A camera head hangs from a crane on six coils of wire rope between two plates. Each coil is gripped along its top and its bottom by a pair of bars. This part is the half that lies against the plate.

- Rope: 5 mm stainless, six parallel runs at 15 mm pitch, crossing the bar squarely.
- Plate: flat, with three countersunk holes for M4 screws on the bar's middle line, at -30, 0 and 30 mm. These screws end in threads in the other half.
- The coil must hold together in its bars before any plate is fitted.
- Load: about 200 N per coil at 3 g, without the rope slipping.
- Room: 110 mm along the plate's edge before the next bar, 16 mm across.
- Outdoors, in rain.
- 300 a year.

The rope must be squeezed, so the two halves may not touch. Each bar stops 0.15 mm short of the rope's middle, which leaves 0.3 mm between them when they close on the rope.

I mill it from 6061 flat bar, 100 x 14 mm, with six half-round grooves of 5 mm diameter. Under each groove 4.5 mm of metal remains. The ribs between grooves are 10 mm wide, and all the holes go through these ribs or the ends.

Three 4.5 mm holes pass the plate's screws. They can't hold the coil before the plate is there, so four M3 screws at ±15 and ±45 mm close the pair first. Their heads are countersunk in the outer face, because that face must lie flat on the plate. Anodising protects it outdoors.

The part in CadQuery (millimetres):

```python
"""Outer bar."""

import cadquery as cq

CLEAR = {3: 3.4, 4: 4.5}
BAR_L = 100
BAR_W = 14
BAR_T = 7
BAR_SCREWS = (-30, 0, 30)
ROPE_D = 5
ROPE_PITCH = 15
ROPE_LOOPS = 6
BAR_GAP = 0.3  # left between a pair of bars, so that their screws squeeze the rope
BAR_CLAMP_SCREWS = [(x, 0) for x in (-45, -15, 15, 45)]  # with their lock nuts, they hold each pair on its rope before the plates go on
ROPE_X = [(k - (ROPE_LOOPS - 1) / 2) * ROPE_PITCH for k in range(ROPE_LOOPS)]


def rope_bar(hole):
    """Half of a clamp bar, the rope's middle at z = 0."""
    ropes = (
        cq.Workplane("XZ")
        .pushPoints([(x, 0) for x in ROPE_X])
        .circle(ROPE_D / 2)
        .extrude(BAR_W / 2, both=True)
    )
    return (
        cq.Workplane("XY", origin=(0, 0, -BAR_T))
        .rect(BAR_L, BAR_W)
        .extrude(BAR_T - BAR_GAP / 2)
        .cut(ropes)
        .faces("<Z")
        .workplane(origin=(0, 0, 0))
        .pushPoints([(x, 0) for x in BAR_SCREWS])
        .hole(hole)
    )


result = (
    rope_bar(CLEAR[4])
    .faces("<Z")
    .workplane(origin=(0, 0, 0))
    .pushPoints(BAR_CLAMP_SCREWS)
    .cskHole(CLEAR[3], 2 * 1.12 * 3, 90)
)
```
